Two small electromagnets trip a residual-current breaker, one on short circuit and one on earth leakage. The same part closes the magnetic path round the coil of each.

Datum: magnet's axis and the mouth of its plunger tube; x along the tube, z up (mm).

- Tube: 6.9 mm outside, x 0 to 17.8. The 5 mm steel plunger in it lies at x 8 to 17 and moves 3 mm toward the mouth.
- Fixed core at the mouth: pressed in on a 5.42 mm knurl.
- Short-circuit coil: 13.2 mm across, x 1 to 12.5, with leads leaving downward. A contact strip at x 0 to 1 is joined to this part.
- Leakage coil: wound beforehand on the tube, between 11.2 mm flanges, x 0 to 12.9.
- Case walls: 7 mm either side of the axis on the short-circuit side.
- 600,000 a year, two per breaker.

The flux needs a steel path from the fixed core, over the coil, to the plunger. A U bent from 1 mm DC01 gives it, and at 600,000 a year it is stamped and zinc plated. Mild steel magnetises easily and takes the 1 mm inside bends.

The legs stand 13 mm apart, which takes the 12.9 mm leakage bobbin, or the short-circuit coil with its contact strip. The far leg lies at x 13 to 14, so it still surrounds the plunger's tail at the end of the stroke.

The leakage coil comes already wound, with its tube sticking out 4.9 mm past the flange. A closed hole could not pass over that, so the far leg is a fork, 7 mm wide and open at the bottom. The other leg has a 5.4 mm hole for the core's knurl.

The back clears the 13.2 mm coil by 0.4 mm. The strip is 13.6 mm wide, 0.2 mm short of each wall.

The model, in build123d:

```python
"""Yoke. The origin lies on the magnet's axis, 3 mm outside the tube's mouth.

x runs out of the mouth, against the brief's x: the mouth is at x = -3, the far leg at -17 to -16.
"""

from build123d import *

CUT = Mode.SUBTRACT
YOKE_X = (-17, -2)
YOKE_T = 1
YOKE_W = 13.6
YOKE_Z = (-5.5, 8)
TUBE_D = 6.9
TUBE_BORE = 5.25


def strip(path, t, w, r, plane=Plane.XZ):
    """Strip t x w, bent at inside radius r along a centre line."""
    with BuildPart() as bent:
        with BuildLine(plane) as line:
            FilletPolyline(path, radius=r + t / 2)
        with BuildSketch(Plane(line.line @ 0, x_dir=plane.z_dir, z_dir=line.line % 0)):
            Rectangle(w, t)
        sweep()
    return bent.part


YOKE = ([(YOKE_X[0] + YOKE_T / 2, YOKE_Z[0]), (YOKE_X[0] + YOKE_T / 2, YOKE_Z[1] - YOKE_T / 2),
         (YOKE_X[1] - YOKE_T / 2, YOKE_Z[1] - YOKE_T / 2), (YOKE_X[1] - YOKE_T / 2, YOKE_Z[0])], YOKE_T, YOKE_W, YOKE_T)
TUBE_MOUTH = YOKE_X[1] - YOKE_T
YOKE_HOLE = TUBE_BORE + 0.15

with BuildPart() as yoke:
    add(strip(*YOKE))
    with BuildSketch(Plane.YZ.offset(YOKE_X[0])):  # fork for the tube
        with Locations((0, -5)):
            SlotCenterToCenter(10, TUBE_D + 0.1, rotation=90)
    extrude(amount=YOKE_T, mode=CUT)
    with BuildSketch(Plane.YZ.offset(TUBE_MOUTH)):
        Circle(YOKE_HOLE / 2)
    extrude(amount=YOKE_T, mode=CUT)

result = yoke.part
```
